- We need 2,000 a year of a part that keeps a brittle motor magnet whole at 60,000 rpm. It also catches the pump's rotor when the ball bearing is drawn off from beneath.
- Heights are in mm from the pump's feet; the axis is upright.
- Magnet: samarium cobalt ring, 14.00 mm outside, 10 mm bore, from 50 to 64, magnetised across.
- Shaft: 9.96 mm through the magnet, with a 16 mm collar whose underside is at 64.
- Motor core: bore 17 mm, from 50 to 64, standing still.
- Pump base: flat face at 41 round a 12 mm hole.
- The rotor must land before it has dropped 0.4 mm, where a drag disc would touch. In running nothing may touch.
- Backing vacuum, up to about 90 °C.

Samarium cobalt is weak in tension, and spinning pulls it with up to 8,300 x (6,283 x 0.007)² = 16 MPa. The sleeve is therefore bored to 13.98 mm and pressed on, so the magnet starts out squeezed. The fit stresses the sleeve by about 0.02 / 14 x 114,000 = 163 MPa, which is low for titanium grade 5.

Titanium is not magnetic, so it does not short the magnet's field. An aluminium sleeve would outgrow the magnet by about 0.012 mm when 70 K warmer, and lose over half the squeeze.

The wall is 0.8 mm, which leaves 0.7 mm to the motor core. The sleeve is 22.7 mm long although the magnet is only 14 mm. It reaches from the shaft's collar to 0.3 mm above the base, so a dropping rotor lands 0.1 mm before a disc would. The landing force passes straight from collar to base and does not load the magnet's bond.

It is turned and the bore honed, with a 0.6 mm lead-in at the top for pressing.

The part in build123d (millimetres):

```python
"""Motor sleeve, upright. Its lower end is at z = 0 here, and 41.3 above the pump's feet when fitted."""

from build123d import *

BASE_Z = 41
MOTOR_Z = 50
MOTOR_H = 14
MOTOR_MAGNET_R = (5, 7)
SLEEVE_R = 7.8
CATCH = 0.3


def profile(*points):
    """A closed (radius, height) outline, to be revolved about Z."""
    return Face(Wire.make_polygon([(r, 0, z) for r, z in points]))


SLEEVE_BORE_R, SLEEVE_L = MOTOR_MAGNET_R[1] - 0.01, MOTOR_Z + MOTOR_H - BASE_Z - CATCH
SLEEVE_BORE = [(SLEEVE_BORE_R + 0.15, SLEEVE_L), (SLEEVE_BORE_R, SLEEVE_L - 0.6), (SLEEVE_BORE_R, 0)]

with BuildPart() as sleeve:
    revolve(profile(*SLEEVE_BORE, (SLEEVE_R, 0), (SLEEVE_R, SLEEVE_L)))

result = sleeve.part
```
